- In an air actuator, a pinion pushes an aluminium rack sideways toward the cylinder wall. This part stands between the two and slides on the wall.
- Cylinder: 105 mm bore, hard anodised aluminium.
- Rack: a flat back parallel to the cylinder's axis and 49 mm from it, 18 mm wide and 37.5 mm long. It has two holes, 4 mm across, on the middle line of its width, through its 5 mm wall, at 6.5 and 22.5 mm from the rack's free end.
- The part may not stand out past that free end.
- Load: up to 1.8 kN square to the wall, when the springs start the return.
- Motion: 34.6 mm a stroke, 50,000 strokes, greased and with some oil mist.
- It must go on by hand before the rack enters the cylinder, and can't come off afterwards.
- 0 to 50 °C; 6,000 a year.

Aluminium sliding on aluminium would gall, so a bearing plastic goes between. Acetal slides well on the anodised wall, and a small moulding can carry its own pegs.

The pad is 28 × 18 mm, as wide as the rack's back. Its face is about 490 mm², so 1.8 kN gives 3.7 MPa, which is modest for greased acetal over 50,000 × 0.0346 = 1.7 km of sliding.

The outer face is curved to 104.9 mm across, so the whole width bears and not just a line. At the middle the pad is 3.45 mm thick, which leaves 0.05 mm to the wall.

Two pegs of 3.9 mm, 4 mm long and 16 mm apart, drop into the rack's holes. They stop the pad from sliding off or turning. Nothing else holds it, because the cylinder wall traps it once the rack is in.

The sides have 2° of draft and rounded corners.

The part in CadQuery (millimetres):

```python
"""Rack pad. The origin is on the rack's back, midway between its two holes (14.5 from its free end); x runs along the rack and z points to the cylinder wall."""

import cadquery as cq

CYLINDER = 105
RACK_BACK = 49
RACK_PAD_L = 28
PEG_D = 4
PEG_PITCH = 16

RACK_PEGS = [(x, 0) for x in (-PEG_PITCH / 2, PEG_PITCH / 2)]

outline = cq.Sketch().rect(RACK_PAD_L, 18).vertices().fillet(2)
pad = cq.Workplane("XY").placeSketch(outline).extrude(4, taper=2)

cylinder = (
    cq.Workplane("YZ")
    .center(0, -RACK_BACK)
    .circle((CYLINDER - 0.1) / 2)
    .extrude(RACK_PAD_L, both=True)
)

pegs = cq.Workplane("XY").pushPoints(RACK_PEGS).circle((PEG_D - 0.1) / 2).extrude(-4)

result = pad.intersect(cylinder).union(pegs)
```
